- Rear face of a chain guard on a welding positioner; it keeps fingers off the chain.
- Datum: spindle axis, x toward the drive shaft.
- The chain runs round the spindle at up to 72.4 mm radius. Round a second centre, at x = 146 mm, bolt heads and washers reach 49 mm.
- A rolled strip, 2 mm thick and 50 mm wide, will follow this plate's edge, flush with it, and be welded on as the guard's side wall.
- Two posts with M5 threads hold the guard at x = 90, y = ±24.
- A 60.3 mm pipe passes along the spindle's axis. The spindle's turning end, 80 mm across, ends 3 mm in front of the plate.
- The guard comes off once a year for oiling. 600 a year.

The outline follows what it has to cover: an arc of 78 mm radius round the spindle, one of 52 mm round the second centre, and two straight tangents. Inside the 2 mm wall that leaves 3.6 mm to the chain and 1 mm to the bolts' washers. Arcs and tangents also let the wall be rolled from one strip.

The plate carries nothing but itself and the wall, so 2 mm DC01 is enough, laser-cut and left flat. The wall stiffens its edge once welded on, and both are then powder coated together.

The pipe's hole is 70 mm. It gives the pipe nearly 5 mm all round, yet is smaller than the 80 mm spindle end, so the turning rim stays covered but for the 2.5 mm next to its 65 mm bore. Two 5.5 mm holes take the M5 screws, and the guard comes off with those two.

CAD program (FreeCAD, mm):

```python
"""Guard plate."""

import FreeCAD as App
import Part
from FreeCAD import Vector
from math import asin, cos, degrees, radians, sin

CENTRES = 143.2
TAKE_UP = 8
SLACKEN = 1
GUARD_R = 78
GUARD_END_R = 52
GUARD_T = 2
GUARD_HOLE = 70
GUARD_POSTS, GUARD_M = [(90, -24), (90, 24)], 5
CLEAR = {3: 3.4, 4: 4.5, 5: 5.5, 6: 6.6, 10: 11}


def polar(radius, angle):
    return Vector(radius * cos(radians(angle)), radius * sin(radians(angle)), 0)


DRIVE_ANGLE = degrees(asin((GUARD_R - GUARD_END_R) / CENTRES))  # on the machine the drive shaft lies this far above the level, which levels the guard's top
DRIVE_AT = polar(CENTRES, DRIVE_ANGLE)
EAR_AT = DRIVE_AT + Vector(TAKE_UP / 2 - SLACKEN, 0, 0)  # the second centre: the middle of the slots along which the drive shifts to tighten the chain
GUARD_L = EAR_AT.Length


def loop(big, small, centres):
    """The outline round the spindle and the drive shaft, which lies on +x."""
    angle = 90 - degrees(asin((big - small) / centres))
    centre = Vector(centres, 0, 0)
    left_top, left_bottom = polar(big, angle), polar(big, -angle)
    right_top, right_bottom = centre + polar(small, angle), centre + polar(small, -angle)
    left = Part.Arc(left_top, Vector(-big, 0, 0), left_bottom)
    right = Part.Arc(right_bottom, Vector(centres + small, 0, 0), right_top)
    return Part.Face(Part.Wire([
        left.toShape(),
        Part.LineSegment(left_bottom, right_bottom).toShape(),
        right.toShape(),
        Part.LineSegment(right_top, left_top).toShape(),
    ]))


plate = loop(GUARD_R, GUARD_END_R, GUARD_L).extrude(Vector(0, 0, GUARD_T))
plate = plate.cut(Part.makeCylinder(GUARD_HOLE / 2, GUARD_T))
for x, y in GUARD_POSTS:
    plate = plate.cut(Part.makeCylinder(CLEAR[GUARD_M] / 2, GUARD_T, Vector(x, y, 0)))

result = plate
Part.show(result)
```
